Please design the shaft on which a robot's hand pitches. A gripper motor has to live inside it, since there is no other room. Positions are in mm along the axis from the middle of the wrist's housing.

- Lower finger, -3.9 to 2, and bevel wheel, 2 to 7: both with a hexagon hole 22 across. The wheel is Ø49.5 at its pitch circle.
- Gripper motor: Ø32, from 9.5 to 31, with a hexagon boss 12 across that points to minus. A gear reducer's hub with the same hexagon comes in from -3.9.
- Ball bearing 35 x 44 x 5, inner ring Ø38, from 26 to 31. A second one, from -31 to -26, holds the reducer's carrier, of which the hub is a part.
- Housing: bore Ø52 round the wheel and the shaft.
- A flat cable, 3 wide, winds round the shaft and must get in to the motor at about 15. It must not touch the wheel's teeth.

Wrist torque peaks at 21 N·m, grip torque at 22. Greased, 20 a year.

The motor makes this shaft a cup. Its bore is 32.08 mm, open at the bearing's end, with a floor 2.5 mm thick. Outside, the cup is Ø37.4 mm, just under the inner ring's 38, and it steps down to a 34.98 mm journal whose wall is still 1.45 mm.

Beyond the floor stands a hexagon, 22.02 mm across, for finger and wheel. A 12 mm hexagon is broached through it and holds both the motor's boss and the reducer's hub against turning. If both torques add up, 43 N·m act on what is left between the hexagons. As a tube of Ø22 by 13.9 mm that is about 24 MPa.

A thin flange, Ø51 mm and 1.5 mm thick, backs the wheel and keeps the flat cable away from its teeth. The cable enters through a 4 mm hole in the cup's side.

With walls this thin I choose 42CrMo4, turned and bored from bar.

CAD program (CadQuery, mm):

```python
"""Wrist shaft. A cup for the grip's gear motor. Its flange backs the wheel and keeps the flat cable from the teeth; the reducer's carrier is its other half."""

import math
import cadquery as cq

PRESS = 0.04
RUN = 0.08
SEAT_EASY = 0.02
B6707_BORE, B6707_RING, B6707_WIDTH = 35, 38, 5
WRIST_SEAT = 26
WRIST_HEXAGON = 22
WRIST_BEVEL_BACK = 7
FLEX_HOLE = 4
FLEX_AT = 120
FLEX_Z = 15
FINGER_Z = -4
GRIP_D = 51
GRIP_HEXAGON = 12
GRIP_MOTOR_D = 32
GRIP_MOTOR_Z = 9.5
WRIST_FLANGE_T = 1.5


def polar(r, angle):
    return r * math.cos(math.radians(angle)), r * math.sin(math.radians(angle))


def hexagon(across, z0, z1):
    return cq.Workplane("XY", origin=(0, 0, z0)).polygon(6, 2 * across / math.sqrt(3)).extrude(z1 - z0)


# the radii of the shaft's journal and shoulder, and where it ends
journal = (B6707_BORE - SEAT_EASY) / 2
shoulder = B6707_RING / 2 - 0.3
end = WRIST_SEAT + B6707_WIDTH
start, back, bore = FINGER_Z + 0.1, WRIST_BEVEL_BACK, (GRIP_MOTOR_D + RUN) / 2

shaft = (
    cq.Workplane("XZ")
    .polyline([
        (0, back), (GRIP_D / 2, back), (GRIP_D / 2, back + WRIST_FLANGE_T), (shoulder, back + WRIST_FLANGE_T),
        (shoulder, WRIST_SEAT), (journal, WRIST_SEAT),
        (journal, end - 0.4), (journal - 0.4, end),
        (bore + 0.3, end), (bore, end - 0.3),
        (bore, GRIP_MOTOR_Z), (0, GRIP_MOTOR_Z),
    ])
    .close()
    .revolve(360, (0, 0, 0), (0, 1, 0))
    .union(hexagon(WRIST_HEXAGON + PRESS / 2, start, back))
    .cut(hexagon(GRIP_HEXAGON, start, GRIP_MOTOR_Z))
)

flex_hole = (
    cq.Workplane(cq.Plane(origin=(*polar(shoulder, FLEX_AT), FLEX_Z), xDir=(0, 0, 1), normal=(*polar(1, FLEX_AT), 0)))
    .circle(FLEX_HOLE / 2)
    .extrude(-2 * (shoulder - bore))
)

result = shaft.cut(flex_hole)
```
